Each digit of an artificial hand is pulled by a small lead screw. This gear turns the screw, and in an overload it also acts as a stop.

- Four digits drive it with a 25-tooth pinion at 10.6 mm centre distance, one with a 21-tooth pinion, 2.2 mm wide, at 9.8 mm. Both are module 0.4, 20 degrees, stainless steel. One design must suit all five.
- Screw journal: 2.98 mm, with a flat 0.988 mm from its axis. A thrust bearing lies in front, and the thread for an M3 thin nut starts 3 mm behind it.
- Torque up to 78 mN m; speed up to about 2,700 rpm.
- The housing's face lies 0.3 mm in front, round an 8.06 mm bore. Under an overload of about 940 N the nut presses the gear onto that face.
- In the tightest digit, the room round the screw's axis is 13 mm across.
- 750 a year.

Both centre distances lead to the same wheel: 2 x 10.6 / 0.4 - 25 = 28 teeth, and 2 x 9.8 / 0.4 - 21 = 28. It is 12 mm over the teeth, inside the 13 mm of room.

The tooth load is small, 0.078 / 0.0056 = 14 N, so free-cutting brass is strong enough. It also runs well against stainless pinions.

The overload sets more of the shape. The wheel is a solid disc without holes or a thin web, 3 mm thick to fill the space between bearing and nut thread. Its tooth roots lie at 10.2 mm diameter, so a solid rim outside the 8.06 mm bore can land on the housing. The shear there is at most 940 / (π x 8.06 x 3) = 12 MPa.

The 3 mm bore has a broached flat that carries the torque. A little play on the journal leaves room for retaining compound.

The part in CadQuery (millimetres):

```python
"""Screw wheel."""

import math
import cadquery as cq

GEAR_MODULE = 0.4
WHEEL_TEETH = 28
GEAR_W = 3
SCREW_D = 3
SCREW_FLAT = 2.5


def polar(r, angle, centre=(0, 0)):
    return (centre[0] + r * math.cos(math.radians(angle)), centre[1] + r * math.sin(math.radians(angle)))


def toothed(module, teeth, backlash=0.04):
    """An involute gear of 20 degrees, with a tooth on +x."""
    pitch = module * teeth / 2
    base, tip, root = pitch * math.cos(math.radians(20)), pitch + module, pitch - 1.25 * module
    unrolled = lambda r: math.tan(math.acos(base / r)) - math.acos(base / r)
    half = lambda r: math.degrees((math.pi * module / 2 - backlash) / (2 * pitch) + unrolled(pitch) - unrolled(r))
    at = lambda r, s, turn: polar(r, turn + s * half(max(r, base)))
    step = 360 / teeth
    profile = cq.Workplane("XY").moveTo(*at(root, 1, -step))
    for k in range(teeth):
        turn = k * step
        profile = (
            profile.lineTo(*at(root, -1, turn))
            .lineTo(*at(base, -1, turn))
            .threePointArc(at(pitch, -1, turn), at(tip, -1, turn))
            .threePointArc(at(tip, 0, turn), at(tip, 1, turn))
            .threePointArc(at(pitch, 1, turn), at(base, 1, turn))
            .lineTo(*at(root, 1, turn))
        )
    return profile.close()


def flatted(d, across_flat):
    x = across_flat - d / 2
    y = math.sqrt((d / 2) ** 2 - x**2)
    return cq.Workplane("XY").moveTo(x, -y).lineTo(x, y).threePointArc((-d / 2, 0), (x, -y)).close()


module = GEAR_MODULE
teeth = WHEEL_TEETH
width = GEAR_W
bore = flatted(SCREW_D, SCREW_FLAT)

wheel = toothed(module, teeth).extrude(width).cut(bore.extrude(width))

result = wheel
```
